- Soft stop for the return stroke of an air slide. It sits in the moving front plate and strikes the flat front face of an aluminium body.
- Seat in the plate: 11 mm in diameter, 2 mm deep, with a lead-in of 0.5 mm at 45 degrees round its mouth and an undercut 12 mm in diameter over the innermost 1 mm. It must hold without glue or a screw, and be replaceable by hand.
- The stop must meet the body when the plate is 3 mm from it. The stroke may grow by up to 1 mm as this stop and the one at the far end give.
- Each stop: 0.11 J, with the cylinders still pulling at 211 N.
- It may give at most 1.5 mm, or other parts reach the machine behind.
- Round its centre, the body's face is flat to a radius of 4.9 mm.
- -10 to 60 °C, traces of oil and grease.
- 3,000 a year.

The energy and the pull must be absorbed within 1.5 mm, which takes at least 2 x (211 x 1.5 + 110) / 1.5² = 380 N/mm. A solid polyurethane plug, 11 mm in diameter and 5 mm long, comes to an estimated 530 N/mm and gives about 1.2 mm. That stiffness changes with temperature and has to be tested.

Of its length, 2 mm sits in the plate and 3 mm stands proud, which sets where the stop meets the body. The pull then keeps the plug squeezed by 211 / 530 = 0.4 mm, so the plate rests 2.6 mm from the body. The stop at the far end, pushed with 281 N, gives an estimated 281 / 500 = 0.56 mm, so the stroke grows by 0.96 mm. That is within the 1 mm allowed only while the stops lose no more than 4% of their stiffness, and TPU loses more than that on the way to 60 °C. Both stops therefore need a grade that still has these stiffnesses at 60 °C, which the test must show.

The front edge is rounded by 1 mm, so the plug first touches the flat part of the body, within a radius of 4.5 mm. A squeeze of 1.2 mm uses up the rounding and spreads the plug to a radius of 5.5 mm or more, over the edges of the body's two bores and the upper edge of its face. The bores' edges are broken by 0.3 mm; the upper edge, 5.5 mm from the plug's centre, is drawn sharp and must be broken likewise. The test must also show that these edges don't cut the plug.

The foot widens to 11.8 mm over 0.9 mm and snaps into the undercut. It can be prised out when worn. The plug is injection moulded in TPU, which stands oil and wear, with 0.6 degrees of draft and the mould parted at the foot.

CAD program (CadQuery, mm):

```python
"""End bumper."""

import cadquery as cq

BODY_L = 77
TABLE_L = 77
TABLE_HOME = 3  # from the body's rear face forward to that of the moving table, when the slide is in
DRAFT = 0.6
END_BUMPER_D = 11
END_BUMPER_SEAT = 2
BARB_D = END_BUMPER_D + 0.8
BARB_T = 0.9
PLATE_HOME = TABLE_HOME + TABLE_L
END_BUMPER_L = END_BUMPER_SEAT + PLATE_HOME - BODY_L

barb = cq.Workplane("XY").circle(BARB_D / 2).extrude(BARB_T, taper=DRAFT)

bumper = (
    cq.Workplane("XY")
    .circle(END_BUMPER_D / 2)
    .extrude(END_BUMPER_L, taper=DRAFT)
    .faces(">Z")
    .edges()
    .fillet(1)
    .union(barb)
)

result = bumper
```
